In a floor robot, 5.5 l/s of filtered air must get from the back of the dust bin to the underside of a fan. Take the fan's axis and the flat underside of its ABS casing as datum: the casing closes this part from above, has a 26 mm inlet on the axis, and reaches at least 31 round the axis, and each side at least 29 at 10 ahead, 40 at 29 ahead and 42 from 35 to 43 ahead, with straight edges between. Over the middle of this part's rim it bears a ridge for an ultrasonic weld, 0.6 wide and 0.35 high; from 20 ahead rearward, a rib 1 high reaches down inside this part's wall, 0.1 from it, and locates it for welding. The bin's rear face stands 46 ahead, leaning 1°, with an outlet 72 x 12 centred 10.5 down; a foam frame 80 x 20 and 3 thick seals there at 2.1. The whole fan, about 0.2 kg, rests through this part on two posts at 45 each side, 25 ahead and 4 down, each with a rubber ring 1.8 thick, a sleeve 6 across and 4 high, and a screw with a washer 9 across on top of the sleeve; the robot's floor is 21.5 down. Make 60,000 a year.

The casing already forms a roof, so this part is an open tray that is welded to it: ABS to ABS, injection moulded, with 2 mm walls (the front one thins from 2.1 at the floor to 1.6 at the rim) and no core to pull from a closed channel. It is 21 deep, which leaves 0.5 to the robot's floor.

In plan it narrows from 84 at the bin to a round end of radius 20 under the inlet, so the air has no dead corner behind the eye. The front wall has the same 72 x 12 opening as the bin. That is 864 mm², or 6.4 m/s. The wall leans with the bin's face and stands 2.1 from it, so the foam is squeezed evenly.

Two feet, 2.5 thick, have 6.3 holes round the sleeves. They sit 1.5 above the posts and squeeze the rubber rings by a sixth, so the fan rests on rubber, while the screws tighten on the sleeves.

The part in OpenSCAD (millimetres):

```openscad
/* Fan duct. Leads the air from the bin's outlet under the impeller's eye.
The fan's axis stands at x = 0, y = -121, and the casing's underside lies at z = 41; +y points ahead, to the bin, and +z up. */

$fn = 96;
eps = 0.01;

SIDES = [1, -1];  // right, left
DRAFT = 1;
DEEP_DRAFT = 0.6;  // ribs, bores and walls that guide
SLAB = 3.5;  // the robot's floor
WALL = 2.5;
THIN = 2;
STEP_Z = 16;
REAR_FLOOR_Z = STEP_Z + SLAB;
BIN_Y0 = -75.5;
BIN_TOP = 63.5;
BIN_Z = REAR_FLOOR_Z;
OUTLET_HALF = 36;
OUTLET_Z = 30.5;
OUTLET_H = 12;
OUTLET_CORNER = 2;
GASKET_GAP = 2.1;
FAN_Y = -121;
EYE_D = 26;
DUCT_Z = 20;
SCROLL_Z = 41;
DUCT_HALF = 42;
FAN_FEET = [for (s = SIDES) [s * 45, -96]];
FAN_FOOT_Z = SCROLL_Z - WALL;
FAN_SLEEVE_D = 6;

function lean(height, angle = DRAFT) = abs(height) * tan(angle);

// A band round circles [centre, radius] from z0 to z1, whose sides lean in toward z1.
module belt(circles, z0, z1, angle = DRAFT) {
    inset = lean(z1 - z0, angle);
    hull()
        for (c = circles)
            translate([c[0].x, c[0].y, min(z0, z1)])
                cylinder(h = abs(z1 - z0),
                         r1 = c[1] - (z0 < z1 ? 0 : inset),
                         r2 = c[1] - (z0 < z1 ? inset : 0));
}

// The plane of the bin's rear wall, moved off rearward; its y counts up from the bin's foot, its z points into the bin.
module bin_back(off = 0) {
    translate([0, BIN_Y0 + lean(BIN_TOP - BIN_Z), BIN_Z])
        rotate([90 - DRAFT, 0, 180])
            translate([0, 0, -off])
                children();
}

function duct_outline(grow = 0) =
    let (mouth_y = BIN_Y0 + 5)
    [
        [[0, FAN_Y], EYE_D / 2 + 7 + grow],
        [[DUCT_HALF - 12, BIN_Y0 - 10], 12 + grow],
        [[DUCT_HALF - 12, mouth_y], 12 + grow],
        [[12 - DUCT_HALF, mouth_y], 12 + grow],
        [[12 - DUCT_HALF, BIN_Y0 - 10], 12 + grow]
    ];

lip_y = BIN_Y0 + lean(BIN_TOP - DUCT_Z) - GASKET_GAP;

module room() {
    difference() {
        belt(duct_outline(-THIN), SCROLL_Z + eps, DUCT_Z + THIN);
        // the lip's inner face
        translate([-99, lip_y - 2.2, DUCT_Z])
            rotate([-DEEP_DRAFT, 0, 0])
                cube([198, 79, 25]);
    }
}

module outlet() {
    x = OUTLET_HALF - OUTLET_CORNER;
    y = OUTLET_H / 2 - OUTLET_CORNER;
    belt([for (i = SIDES, j = SIDES) [[i * x, OUTLET_Z - BIN_Z + j * y], OUTLET_CORNER]], 1, -4, 2);
}

module duct() {
    difference() {
        union() {
            belt(duct_outline(), SCROLL_Z, DUCT_Z);
            for (p = FAN_FEET)
                belt([[p, 5.4], [[0.68 * p.x, p.y + 4], 4.5]], FAN_FOOT_Z, FAN_FOOT_Z + WALL, 0);
        }
        // all that lies ahead of the gasket
        bin_back(GASKET_GAP)
            translate([-99, -50, 0])
                cube([198, 100, 50]);
        room();
        for (p = FAN_FEET)
            translate([p.x, p.y, FAN_FOOT_Z - eps])
                cylinder(h = WALL + 2 * eps, d = FAN_SLEEVE_D + 0.3);
        bin_back(GASKET_GAP)
            outlet();
    }
}

duct();
```
